Two air chambers meet at a fixed stopper inside a vane actuator, and this seal closes the section between them.
- Opening to close: 8 wide, from a turning 12 mm hub out to a 28 mm bore, and 19 long. The bore's end corners have radius 1.5, and at mid-length its wall has a vee 0.3 deep and 2 wide.
- Groove in the stopper: 2 wide, floor 4 × 15 with 0.8 corner radii, centred in the opening. The seal goes on over the stopper's end.
- At both inner corners it meets rubber rings, 12 across, that turn with the hub and press on the end walls.
- Pressure from either side, 0.7 MPa working and 1.05 proof. The hub swings 90 degrees; greased, little friction wanted.
- 5,000 a year.

It has to stretch over the stopper and then seal on four sides at once, so I make it a closed frame, compression moulded in nitrile.

The frame is 1.5 mm thick in the 2 mm groove, so the rubber has room to spread. Its window is 3.7 × 14.7 mm, 0.15 tight on every side of the groove floor, which closes the path underneath.

Outside, the flanks slope up to a land only 0.4 mm wide, moulded to overlap hub, bore and end walls by 0.2 mm. The tight window adds its 0.15, so each side of the frame, 2.35 mm deep, is squeezed by up to 0.35 mm, or 15%. The narrow land keeps the drag on the hub low. A crown on the outer edge fills the vee in the bore. The two inner corners are broken, so that they ride over the turning rings and don't catch on them. The mould parts at the foot of one flank, 0.55 mm from the land, and the soft frame is peeled out past that undercut. This keeps flash off the sealing line.

The model, in build123d:

```python
"""Stopper seal. Its flanks run up to a narrow land; the inner corners are broken, to ride over the vane's end rings."""

from build123d import *

LEAD_IN = 0.3  # depth of the vee in the bore's wall; also breaks the seal's inner corners
BORE_D, BORE_L, BORE_CORNER_R = 28, 19, 1.5  # vane cavity
MOUTH_L = 1  # half the width of that vee, which the seal's crown fills
HUB_D = 12
SQUEEZE = 0.2  # the land's overlap with hub, bore and end walls; with SEAL_GRIP, 15% of each side's 2.35
GROOVE_DEPTH = 2
GROOVE_CORNER_R = 0.8
SEAL_T, SEAL_LAND, SEAL_GRIP = 1.5, 0.4, 0.15  # its window is tight on the groove's floor
CHAMBER_R, CHAMBER_W = (BORE_D + HUB_D) / 4, (BORE_D - HUB_D) / 2


def chamber_section(grow, inner_r, y=0):
    """The section of the air chamber at y from inner_r outward, grown into its walls, with the crown that fills the vee in the bore."""
    r, high = BORE_D / 2 + grow, BORE_L / 2 + grow
    with BuildSketch(Plane.XZ.offset(-y)) as outline:
        Polygon((inner_r, -high), (r, -high), (r, -MOUTH_L), (r + LEAD_IN, 0), (r, MOUTH_L), (r, high), (inner_r, high), align=None)
        fillet([outline.vertices().sort_by_distance((r, z, 0))[0] for z in (high, -high)], BORE_CORNER_R + grow)
    return outline.sketch


flank, window = (SEAL_T - SEAL_LAND) / 2, GROOVE_DEPTH + SEAL_GRIP
rows = [(SQUEEZE - flank, -SEAL_T / 2), (SQUEEZE, -SEAL_LAND / 2), (SQUEEZE, SEAL_LAND / 2), (SQUEEZE - flank, SEAL_T / 2)]
with BuildPart() as seal:
    loft([chamber_section(grow, HUB_D / 2 - grow, y) for grow, y in rows], ruled=True)
    with BuildSketch(Plane.XZ):
        with Locations((CHAMBER_R, 0)):
            RectangleRounded(CHAMBER_W - 2 * window, BORE_L - 2 * window, GROOVE_CORNER_R - SEAL_GRIP)
        with Locations(*[(HUB_D / 2 - SQUEEZE, side * (BORE_L / 2 + SQUEEZE)) for side in (1, -1)]):
            RegularPolygon(LEAD_IN, 4)
    extrude(amount=SEAL_T, both=True, mode=Mode.SUBTRACT)

result = seal.part
```
